All supplies and operator controls of a small robot go on one panel at the side of its base, between two legs. Datum is the panel's centre, 575 mm over the floor. The legs have M5 threads at ±330 mm across and ±35 mm in height; their inner faces are at ±305 mm.

It carries a stop button with a 40 mm head, a reset button, a guard socket and a pressure gauge with a 42 mm dial, all for 22 mm holes. Add a mains inlet for a 28 x 32 mm opening, an air connector with a 36 mm thread, an air filter behind on two M4 screws 28 mm apart, and an M4 earth screw. The stop button's centre must be 600 mm over the floor. People hit it, so take 200 N. 60 a year, indoors.

The hard case is the blow on the stop button, in the span of 660 mm between the screws. A flat 2 mm sheet would bend by centimetres. I fold both long edges inward to 22 mm, which makes a shallow channel, and the same blow then moves it by a few tenths of a millimetre. The folds are 600 mm long and so end 5 mm short of each leg.

Galvanised steel, laser-cut and bent, gives the large openings in one cut and needs no paint. The plate is 690 mm long and 100 mm high over the folds.

The stop button sits 25 mm above centre, at 600 mm over the floor. Reset and guard socket follow at 60 mm pitch, which leaves 25 mm between the stop button's head and the reset's rim. Mains is at one end and air at the other. The earth screw gets a pressed-in nut.

The part in build123d (millimetres):

```python
"""Inlet plate."""

from build123d import *

UP = (0, 0, 1)
DOWN = (0, 0, -1)
LEFT = (-1, 0, 0)
BACK = (0, 1, 0)
HANGS = (Align.CENTER, Align.CENTER, Align.MAX)


def row(first, pitch, count):
    return [first + pitch * k for k in range(count)]


def spread(pitch, count):
    return row(-pitch * (count - 1) / 2, pitch, count)


def four(across, along):
    return [(u, v) for u in spread(across, 2) for v in spread(along, 2)]


CLEAR = {2.5: 2.9, 3: 3.4, 4: 4.5, 5: 5.5, 6: 6.6, 8: 9}
CLINCH_HOLE = {3: 4.2, 4: 5.4}
SHEET = 2
DECK_W = 710
TUBE = 50
INLET_PLATE = (690, 100)
INLET_SCREWS = four(DECK_W - TUBE, 70)
INLET_LIP = (600, 22)  # with both edges folded in, 200 N on the stop button bend the plate 0.3
MAINS_Y = 200
MAINS_CUT = (28, 32)
BUTTON_HOLE, BUTTON_HOLES = 22.5, [(130, 25), (70, 25), (10, 25), (-50, 0)]  # for 22 mm units: stop, reset and guard socket 600 over the floor, gauge 575
AIR_Y = -110
AIR_HOLE = 36.5
SUPPLY_FILTER_Y = -175
SUPPLY_FILTER_PITCH = 28
INLET_EARTH = (250, 25)


def facing(at, way, along=None):
    """A place whose z axis points that way."""
    return Plane(at, x_dir=along, z_dir=way).location


def brick(x0, x1, y0, y1, z0, z1, mode=Mode.ADD):
    with Locations((x0, y0, z0)):
        Box(x1 - x0, y1 - y0, z1 - z0, align=Align.MIN, mode=mode)


def drill(way, points, d, depth):
    """Holes into a face that looks that way."""
    with Locations(*[facing(p, way) for p in points]):
        Cylinder(d / 2, depth, align=HANGS, mode=Mode.SUBTRACT)


def bend(corner, leg, other_leg, along, length, t):
    """A square bend in sheet whose outer faces would meet at the corner."""
    with BuildSketch(Plane(corner, x_dir=leg, z_dir=Vector(leg).cross(Vector(other_leg)))) as quarter:
        with Locations((2 * t, 2 * t)):
            Circle(2 * t)
            Circle(t, mode=Mode.SUBTRACT)
        Rectangle(2 * t, 2 * t, align=Align.MIN, mode=Mode.INTERSECT)
    extrude(quarter.sketch, length, dir=along)


def at_x(x, points):
    return [(x, y, z) for y, z in points]


def pair_u(centre, pitch):
    return [(centre[0] + u, centre[1]) for u in spread(pitch, 2)]


t, (length, height), (lip_l, lip) = SHEET, INLET_PLATE, INLET_LIP
with BuildPart() as plate:
    with BuildSketch(Plane.YZ):
        RectangleRounded(length, height - 6 * t, 3)
        Rectangle(lip_l, height - 4 * t)
        with Locations((MAINS_Y, 0)):
            Rectangle(*MAINS_CUT, mode=Mode.SUBTRACT)
    extrude(amount=t)
    for z, inward in zip(spread(height, 2), (UP, DOWN)):
        bend((t, -lip_l / 2, z), LEFT, inward, BACK, lip_l, t)
        brick(t - lip, -t, -lip_l / 2, lip_l / 2, *sorted((z, z + t * inward[2])))
    drill(LEFT, at_x(0, INLET_SCREWS), CLEAR[5], t)
    drill(LEFT, at_x(0, BUTTON_HOLES), BUTTON_HOLE, t)
    drill(LEFT, [(0, *INLET_EARTH)], CLINCH_HOLE[4], t)
    drill(LEFT, [(0, AIR_Y, 0)], AIR_HOLE, t)
    drill(LEFT, at_x(0, pair_u((SUPPLY_FILTER_Y, 0), SUPPLY_FILTER_PITCH)), CLEAR[4], t)

result = plate.part
```
